Needed: 20,000 a year of the piston for a 63 mm air cylinder. Datum is its front face, which seats on the rod's shoulder.

- Rod end: shoulder Ø19.3, pilot Ø12.16 × 1.5 mm long, thread M12 × 1 from 3 to 12.2 mm. Clamped with 12.5 kN; a key must turn the piston from behind.
- Travel 10.2 mm between stops 22.6 mm apart. Front stop: a ring, Ø53.8 to Ø59.9. Rear stop: a flat wall with a 1.2 mm corner radius.
- Blows of up to 17.8 kN at each stop, of which 14.7 kN comes through the rod.
- Seal: Ø54 inside, 2.9 mm wide. With the piston forward, its middle lies 5 mm behind the front stop.
- Air comes in at the rear corner of the bore and must reach the whole rear face.
- Up to 1.0 MPa, −10 to 60 °C.

Stops and travel fix the length: 22.6 − 10.2 = 12.4 mm. The shoulder bears on about 165 mm². Clamp and rear blow together can reach 27 kN there, or 165 MPa, so I choose 6061-T6, which yields near 276. It is light and turns cleanly; rim, seal groove and pilot bore come from one chucking and run true.

The rim is Ø62.8, with 1 mm chamfers. The seal groove is Ø54 and 3.15 mm wide, centred at 5 mm.

The pilot bore is 3 mm deep, past the rod's thread run-out, so the piston seats on the shoulder and not on the thread.

At the rear only a ring of 52 to 57 mm touches the wall. It lies close to the barrel, where a blow bends the wall least, and clears the corner radius. Two 6 mm slots cross it: they let air in behind the piston and take the tightening key.

The model, in CadQuery:

```python
"""Piston. Front face on z = 0."""

import cadquery as cq

EDGE = 0.3  # edge break
PISTON_D, PISTON_L = 62.8, 12.4
LAND_D, LAND_ID, LAND_H, LAND_RECESS = 57, 52, 1.5, 0.2  # ring that stops on the rear wall, close to the barrel
SLOT_W, SLOT_AT = 6, 25  # two slots let air past the ring and take the key that tightens the piston
PISTON_CHAMFER = 1
PISTON_GROOVE_D, PISTON_GROOVE_W, PISTON_GROOVE_AT = 54, 3.15, 5
PILOT_D = 12.2
PILOT_L = 1.5
STUD_D = 12
STUD_PITCH = 1
STUD_RUNOUT = 1.5 * STUD_PITCH  # from the pilot to the full thread
PILOT_BORE_L = PILOT_L + STUD_RUNOUT  # the piston's thread starts behind the run-out, so that it seats on the shoulder

r, land, recess, pilot, thread = PISTON_D / 2, LAND_D / 2, LAND_ID / 2, PILOT_D / 2, STUD_D / 2
rim_end, back = PISTON_L - LAND_H, PISTON_L - LAND_RECESS
groove = PISTON_GROOVE_D / 2
groove_start, groove_end = PISTON_GROOVE_AT - PISTON_GROOVE_W / 2, PISTON_GROOVE_AT + PISTON_GROOVE_W / 2

piston = (
    cq.Workplane("XZ")
    .polyline([
        (pilot + EDGE, 0), (r - PISTON_CHAMFER, 0), (r, PISTON_CHAMFER),
        (r, groove_start), (groove, groove_start), (groove, groove_end), (r, groove_end),
        (r, rim_end - PISTON_CHAMFER), (r - PISTON_CHAMFER, rim_end),
        (land + LAND_H, rim_end), (land, PISTON_L), (recess, PISTON_L),
        (recess - LAND_RECESS, back), (thread + EDGE, back), (thread, back - EDGE), (thread, PILOT_BORE_L),
        (pilot, PILOT_BORE_L), (pilot, EDGE),
    ])
    .close()
    .revolve(360, (0, 0), (0, 1))
)
slots = (
    cq.Workplane("XY")
    .workplane(offset=rim_end)
    .pushPoints([(SLOT_AT + SLOT_W, 0), (-SLOT_AT - SLOT_W, 0)])
    .slot2D(3 * SLOT_W, SLOT_W)
    .extrude(LAND_H)
)

result = piston.cut(slots)
```
